- A fixed steel cross bar, 39.94 mm in diameter and 1,310 mm long, needs a raised round middle, so that slack foil laid over it by hand rests on its centre first.
- Datum: the bar's axis, at mid-length.
- Raised part: at least 100 mm wide, centred, and at least 8 mm higher than the bar.
- Neighbour: a roller of 220 mm diameter moves beside the bar. Its axis comes as near as 149 mm, and the two must never touch.
- The bar is plain between its tapped ends, without cross holes or flats, and its ends are free before assembly.
- Load: hand force only. Edges must not mark soft copper or aluminium.
- 8 a year.

With only hand forces to carry, a plain sleeve does the job. Aluminium is easy to turn from bar and is kinder to soft foil than steel.

The sleeve is 110 mm long and 60 mm outside, which raises the bar by 10 mm. The roller sets the upper limit: 149 − 110 − 30 leaves 9 mm between them at the closest point. A collar of 80 mm would touch. A square end edge, even deburred, would mark soft foil that hangs over the 10 mm step. Both outer edges are therefore turned to a smooth radius of 3 mm, which leaves 104 mm at full height.

The 40 mm bore slides along the bar with 0.06 mm of play. That play takes a film of adhesive, so the bar needs no cross hole, and no screw head stands up where foil could catch.

CAD program (CadQuery, mm):

```python
"""Spreader collar."""

import cadquery as cq

outside, inside = 60, 40
edge_radius = 3  # on both outer edges, which soft foil hangs over

result = (
    cq.Workplane("XZ")
    .circle(outside / 2)
    .circle(inside / 2)
    .extrude(55, both=True)
    .edges(cq.selectors.RadiusNthSelector(-1))
    .fillet(edge_radius)
)
```
